This flange carries the torque of a robot joint from its output bearing into the next link. It must survive repeated dismantling.

Datum: the bearing's inner ring face, z 0, with z toward the next link. The ring has a centring bore Ø17, 1.6 mm deep, six M4 threads on Ø42 from 30°, and a Ø2 dowel standing out on Ø42 at 180°. The bearing's fixed outer ring ends at z −0.5 and the joint's housing, outside Ø82.4, at z 0.5; neither may be touched.

The next link's bore is Ø80 from z 1.5 to 10.5. Eight M4 × 10 countersunk screws come in radially at z 5.7, from 22.5° in steps of 45°, with 7 mm reaching inside the bore. A notch at 0°, open at the mouth and 3 mm deep, takes a Ø2 dowel. On the axis, a steel tube Ø10.03 is pressed in from z −1.5 to 10.5. Torque reaches 63 N m. 6,000 a year.

The radial screws decide the material. At 63 N m each carries 63 / 0.040 / 8 = 197 N, and their threads are in the flange and get used at every repair, so I turn it from 7075-T6.

It is a disc 10 mm thick and Ø79.96, a sliding fit in the next link. A Ø49 step, 0.5 mm high, keeps it 1 mm clear of the bearing's fixed ring, and its rim is narrower than the housing's Ø82.4 bore, so it clears that too. A pilot Ø16.99 × 1.5 does the centring alone, so the bearing's dowel stands in a radial slot and only sets the angle.

The six M4 cap screws, of class 12.9, sit in counterbores 4.5 mm deep, below the end face, and clamp 6 mm of metal. Tightened fully they hold about 120 N m by friction. The rim threads are 8.4 mm deep and end well outside the counterbores. A Ø2 hole in the rim takes the dowel for the notch. The Ø10 bore grips the tube over 11 mm.

The model, in CadQuery:

```python
"""Large output flange, drawn in the joint's frame: the brief's z 0 lies at z -59.5 here, and its z points the other way, along -z."""

import math
import cadquery as cq

PITCH = {2: 0.4, 2.5: 0.45, 3: 0.5, 4: 0.7, 6: 1}
CLEARANCE = {2.5: 2.9, 3: 3.4, 4: 4.5, 6: 6.6}
SUNK_HEAD = {3: 5.6, 4: 7.5}  # DIN 965 with Torx T10 and T20
DOWEL = 2
DOWEL_HOLE = 3.7
DOWEL_SLOT, DOWEL_FLOAT = 2.1, 0.4  # beside a pilot, a dowel stands in a radial slot and only clocks: its width, and by which a closed one is longer
SEAM = 1  # between a housing and the link that its output turns
BAND = 1  # by which a flat ring stands over its neck
LEAD_IN = 0.4
PLAY = 0.04  # on pilots and bonded seats
FIT = 0.01  # on the short pilots of output bearing and bearing carrier, and on the wire tube
KEY_DEPTH = 1.7
KEY_HOLE = 6


def circle(diameter, angles):
    """Points on a bolt circle."""
    return [(diameter / 2 * math.cos(math.radians(a)), diameter / 2 * math.sin(math.radians(a))) for a in angles]


def spread(count, start=0):
    return [start + 360 * k / count for k in range(count)]


class Module:
    """One size of joint module. Its origin is where the side port (+x) meets the axis; the lid is at +z, the output at -z."""

    def __init__(j, output_end, band_d, band, spigot, screw, seam_screws, seam_screw, flange_circle, race, tube):
        j.spigot, j.screw, j.seam_screw = spigot, screw, seam_screw
        j.race, j.tube = race, tube
        j.face = -output_end
        j.neck = band_d - 2 * BAND
        j.seam_angles = spread(seam_screws, 180 / seam_screws)
        j.seam_depth = band - SUNK_HEAD[screw] / 2 - 0.55  # from a port's mouth to its screws
        j.port_depth = band + 0.5
        # levels along the axis, from the output to the lid
        j.flange0 = j.face - SEAM - j.port_depth
        j.race0 = j.face + 0.5
        # across the axis
        j.flange_screws = circle(flange_circle, spread(6, 30))
        j.flange_dowel = circle(flange_circle, [180])
        j.flange_head = j.flange0 + screw + 0.5


LARGE = Module(
    output_end=60, band_d=88, band=8.5,
    spigot=80, screw=4, seam_screws=8, seam_screw=10, flange_circle=42,
    race=50,  # output bearing
    tube=10)


def run_out(m):
    """Drilled depth beyond a blind thread."""
    return 2 * PITCH[m]


def thread_depth(m, screw_in):
    return screw_in + 2 * PITCH[m]


def seam_thread_depth(j):
    return thread_depth(j.screw, j.seam_screw - (j.neck - j.spigot) / 2)


def radial_hole(j, z, angle, d, depth):
    """A drill that enters the spigot towards the axis."""
    drill = cq.Workplane("YZ", origin=(j.spigot / 2, 0, z)).circle(d / 2).extrude(-depth)
    return drill.rotate((0, 0, 0), (0, 0, 1), angle)


def output_flange_section(j):
    """Outside, from the pilot in the bearing to the face in the next link."""
    r, pilot, hub, top = (j.spigot - PLAY) / 2, (j.tube + 7 - FIT) / 2, j.race / 2 - 0.5, j.race0 + 1.5
    return [(pilot - LEAD_IN, top), (pilot, top - LEAD_IN), (pilot, j.race0), (hub, j.race0), (hub, j.face), (r, j.face), (r, j.flange0 + 0.3), (r - 0.3, j.flange0)]


j = LARGE

outside = output_flange_section(j)
bore, top = j.tube / 2, outside[0][1]
flange = (
    cq.Workplane("XZ")
    .polyline([(bore + LEAD_IN, top), *outside, (bore, j.flange0), (bore, top - LEAD_IN)])
    .close()
    .revolve(360, (0, 0, 0), (0, 1, 0))
)

# flange screws, with their heads sunk into the outer face
screws = cq.Workplane("XY", origin=(0, 0, j.flange0)).pushPoints(j.flange_screws)
flange = flange.cut(screws.circle(CLEARANCE[j.screw] / 2).extrude(j.race0 - j.flange0))
flange = flange.cut(screws.circle(j.screw).extrude(j.flange_head - j.flange0))

# clocking slot
flange = flange.cut(
    cq.Workplane("XY", origin=(0, 0, j.race0))
    .pushPoints(j.flange_dowel)
    .slot2D(DOWEL_FLOAT + DOWEL_SLOT, DOWEL_SLOT)
    .extrude(-DOWEL_HOLE)
)

# blind threads of the seam screws
seam_z, depth = j.face - SEAM - j.seam_depth, seam_thread_depth(j)
for angle in j.seam_angles:
    flange = flange.cut(radial_hole(j, seam_z, angle, j.screw, depth))
    flange = flange.cut(radial_hole(j, seam_z, angle, j.screw - PITCH[j.screw], depth + run_out(j.screw)))

# key hole
flange = flange.cut(radial_hole(j, j.face - SEAM - KEY_DEPTH, 0, DOWEL, KEY_HOLE))

result = flange
```
